A polyurethane hose of 8 mm climbs beside a drone's landing leg, on the left and on the right, to feed the nozzles. On the way up it needs a hold, or it will slap against the leg.

The leg is a plain anodised tube, 20 mm across, not to be drilled. The hose runs parallel to it with its centre 18 mm from the leg's axis, in line with the fitting above. It carries little beyond its own 18 g and the rotors' vibration, but it must be free to creep lengthwise as pressure comes and goes. The leg's lower end is open during assembly, and the hose is threaded afterwards. Sun, water and crop chemicals. That makes 4,000 a year.

With so little load, an elastic band does the whole job without a screw. I mould it in EPDM, which stands sun and water, does not scratch the anodising and damps the vibration.

The large ring has a 19 mm bore for the 20 mm leg. That 5 % of stretch holds it where it is pushed, and it still slides by hand. The small eye is 8.2 mm, so the hose passes through and can creep. Its centre stands 18 mm from the ring's, as the fitting above asks. The two rings nearly touch there, and a web 3 mm wide joins them.

The ring is 2 mm thick and the eye 1.6, thin enough to stretch on. At 6 mm wide, the clip parts in the middle between two plain mould halves, with a degree of draft on each side.

The part in CadQuery (millimetres):

```python
"""Leg clip."""

import cadquery as cq

DRAFT = 1
HOSE_D = 8
CLIP_WIDTH = 6
CLIP_WALL = 1.5
LEG_HOSE_DROP = 18
LEG_D = 20
tube = LEG_D
drop = LEG_HOSE_DROP

clip = (
    cq.Workplane("YZ")
    .circle(tube / 2 + CLIP_WALL)
    .extrude(CLIP_WIDTH / 2, both=True, taper=DRAFT)
    .moveTo(0, -drop / 2 - 2)
    .rect(3, drop - 4)
    .extrude(CLIP_WIDTH / 2, both=True, taper=DRAFT)
    .moveTo(0, -drop)
    .circle(HOSE_D / 2 + CLIP_WALL + 0.2)
    .extrude(CLIP_WIDTH / 2, both=True, taper=DRAFT)
    # the bores widen towards both side faces
    .moveTo(0, -drop)
    .circle(HOSE_D / 2 + 0.1)
    .extrude(CLIP_WIDTH / 2, combine="cut", both=True, taper=-DRAFT)
    .moveTo(0, 0)
    .circle(tube / 2 - 0.5)
    .extrude(CLIP_WIDTH / 2, combine="cut", both=True, taper=-DRAFT)
)

result = clip
```
